- Stands a 1.5 kg bench centrifuge on the table, keeps it from sliding and lets cooling air in underneath. One per unit, 10,000 a year.
- Datum: the unit's axis on the tray's underside, which must stand 5.5 mm above the bench.
- It fastens to a plastic floor 2.2 mm thick through ten 4 mm holes. Angles from the rear, with radii: ±15.9, ±58.2 and ±90 degrees at 80.5 mm; ±121.8 degrees at 81.7 mm; ±164.1 degrees at 87.2 mm.
- The tray's edge runs about 6 mm outside the circle of holes.
- Four suction cups further in hold too, and flatten until this piece bears.
- Wet benches, ethanol, detergent.
- Assembled by hand without tools or glue.

EPDM grips a bench and bears water, ethanol and detergent. Compression moulding suits a large, thin ring at this number, and the soft undercuts simply strip out of the mould.

The ring is a band, 1.5 mm thick and about 7 mm wide, that follows the egg-shaped line of holes. Below it stand 30 round nubs, 6.5 mm across and 4 mm high, which make up the 5.5 mm with the band. They are spaced as 34 places with four left out, so air passes between them all round and more freely at the gaps. Rounded ends avoid sharp edges in the rubber.

Above the band, ten studs match the holes. Each has a 4 mm neck as long as the floor is thick, then a head that starts at 5 mm and tapers to 3 mm over 2 mm. The taper leads the stud in, and the step behind it holds.

The part in CadQuery (millimetres):

```python
"""Foot ring."""

import math
import cadquery as cq

NOSE = [1, 0.76, 0.49, 0.27, 0.11, 0.03, 0, 0, 0, 0, 0, 0, 0]
BASE_Z = 6
BASE_T = 2.2
NUB_RING, NUB_PLACES, NUB_GAPS, NUB_D, BAND_T, STUD_D = (80.5, 9), 34, (4, 12, 21, 29), 6.5, 1.5, 4
FOOT_GIVE = 0.5


def polar(radius, degrees):
    return radius * math.cos(math.radians(degrees)), radius * math.sin(math.radians(degrees))


def outline(radius, z, nose=0):
    """The egg-shaped plan at one height."""
    steps = [abs(k - 12) for k in range(24)]
    points = [cq.Vector(*polar(radius + nose * NOSE[s], 90 + 15 * k), z) for k, s in enumerate(steps)]
    return cq.Wire.assembleEdges([cq.Edge.makeSpline(points, periodic=True, parameters=list(range(25)))])


def ruled(*outlines):
    return cq.Workplane(obj=cq.Solid.makeLoft([outline(*o) for o in outlines], True))


def on_ring(degrees):
    """A place on the ring of nubs, so many degrees from the rear."""
    step, part = divmod(abs(degrees - 180) / 15, 1)
    nose = NOSE[int(step)] * (1 - part) + NOSE[int(step) + 1] * part
    return polar(NUB_RING[0] + NUB_RING[1] * nose, 90 + degrees)


RING_PLACES = [on_ring((k + 0.5) * 360 / NUB_PLACES) for k in range(NUB_PLACES)]
NUBS = [p for k, p in enumerate(RING_PLACES) if k not in NUB_GAPS]
STUDS = [RING_PLACES[k] for k in (1, 5, 8, 11, 15, 18, 22, 25, 28, 32)]


def make_foot_ring():
    """A rubber band with round nubs below and studs above; the tray's underside is at z = 6, and the nubs end at z = 0.5, on the bench."""
    (ring, nose), r, under = NUB_RING, NUB_D / 2, BASE_Z - BAND_T
    band = ruled((ring + r + 0.3, under, nose), (ring + r + 0.3, BASE_Z, nose)).cut(
        ruled((ring - r - 0.3, 0, nose), (ring - r - 0.3, BASE_Z + 1, nose))
    )

    nub_profile = (
        cq.Sketch()
        .polygon([(0, FOOT_GIVE), (r - 0.05, FOOT_GIVE), (r, under), (0, under), (0, FOOT_GIVE)])
        .vertices("<Y and (not <X)")
        .fillet(r - 0.15)
    )
    nub = cq.Workplane("XZ").placeSketch(nub_profile).revolve(360, (0, 0, 0), (0, 1, 0)).val()
    stud = (
        cq.Workplane("XZ")
        .polyline([
            (0, BASE_Z),
            (STUD_D / 2, BASE_Z),
            (STUD_D / 2, BASE_Z + BASE_T),
            (STUD_D / 2 + 0.5, BASE_Z + BASE_T),
            (STUD_D / 2 - 0.5, BASE_Z + BASE_T + 2),
            (0, BASE_Z + BASE_T + 2),
        ])
        .close()
        .revolve(360, (0, 0, 0), (0, 1, 0))
        .val()
    )

    nubs = cq.Workplane("XY").pushPoints(NUBS).eachpoint(lambda loc: nub.moved(loc))
    studs = cq.Workplane("XY").pushPoints(STUDS).eachpoint(lambda loc: stud.moved(loc))
    return band.union(nubs).union(studs)


result = make_foot_ring()
```
